Lowest board of an open, wall-hung bathroom shelf unit. It carries up to 10 kg, closes the unit below and holds the foot of the back panel.

Take heights from the uprights' feet and depths from the wall. The uprights are 258 mm apart inside, with front edges at depth 422. They take connector bolts at depths 98 and 354 and 8 mm dowels at 130 and 322, all at height 9. The bolts are for 15 mm cams centred 34 mm from the uprights' faces, and the dowels stand out 19 mm. The back panel is 3 mm thick, with its rear face at depth 40. Its lower edge is at height 11, and it must be held front and back there. It is put in from the side, before the second upright.

Expect wet towels above and mopping below. The underside can be seen only from the floor. Make 10,000 a year.

Besides the load, this board has to hold a loose panel without extra fixings, so it gets a groove in its upper face. The groove is 3.5 mm wide for the 3 mm panel and 6.5 mm deep, half a millimetre more than the panel enters. It runs the full length, so the panel can slide in from the side. Below it 9.5 mm of board remains. The groove's walls and floor are bare MDF and open upward: unsealed, they let water from wet towels run in, stand there and swell the board. So a 3 mm bead of sanitary silicone seals the whole 258 mm joint between the panel's front and this board. It is run from the open front once the second upright is on, and covers a gap of 0.5 mm at most.

The board is 16 mm moisture-resistant MDF, melamine-faced on both sides, 258 mm long and 420 mm deep. Front tape brings it to 421, 1 mm behind the uprights' edges. With its mid-plane at height 9, its underside is 1 mm above their feet.

Two cams and two dowels hold each end. The cam pockets are in the underside, where nobody looks and no water stands. The nearest is about 47 mm in front of the groove, so neither weakens the other.

The part in CadQuery (millimetres):

```python
"""Shelf floor."""

import cadquery as cq

T = 16
EDGING = 1
DEPTH, SHELF_W = 422, 290
SETBACK = 1  # of the boards between the sides, at the front and below
SHELF_INNER_W = SHELF_W - 2 * T
BOARD_D = DEPTH - SETBACK - EDGING
IN_GROOVE, GROOVE_PLAY = 6, 0.5
GROOVE_DEPTH = IN_GROOVE + GROOVE_PLAY
BACK_T, BACK_INSET = 3, 40  # the shelf unit's back, which hides its hangers
BACK_GROOVE_Y = -BACK_INSET - BACK_T / 2
CAM_D, CAM_DEPTH, CAM_REACH, CAM_BORE = 15, 12.5, 34, 28
DOWEL_D = 8
DOWEL_BORE = 21
CAM_YS, DOWEL_YS = (-98, -354), (-130, -322)


def end_bores(ys, depth):
    """Bores into the board's left end, at mid-thickness."""
    return (
        cq.Workplane("YZ", origin=(-SHELF_INNER_W / 2, 0, T / 2))
        .pushPoints([(y, 0) for y in ys])
        .circle(DOWEL_D / 2)
        .extrude(depth)
    )


# a board's origin: the middle of its lower rear edge
floor = cq.Workplane("XY").box(SHELF_INNER_W, BOARD_D, T, centered=(True, False, False)).translate((0, -BOARD_D, 0))

cam_x = SHELF_INNER_W / 2 - CAM_REACH
cams = (
    cq.Workplane("XY")
    .pushPoints([(x, y) for x in (-cam_x, cam_x) for y in CAM_YS])
    .circle(CAM_D / 2)
    .extrude(CAM_DEPTH)
)
floor = floor.cut(cams)

for bores in (end_bores(CAM_YS, CAM_BORE), end_bores(DOWEL_YS, DOWEL_BORE)):
    floor = floor.cut(bores).cut(bores.mirror("YZ"))

# it bares the MDF, so its joint with the panel's front is sealed with silicone at assembly
groove = (
    cq.Workplane("XY", origin=(0, BACK_GROOVE_Y, T - GROOVE_DEPTH))
    .rect(SHELF_INNER_W, BACK_T + GROOVE_PLAY)
    .extrude(GROOVE_DEPTH)
)
result = floor.cut(groove)
```
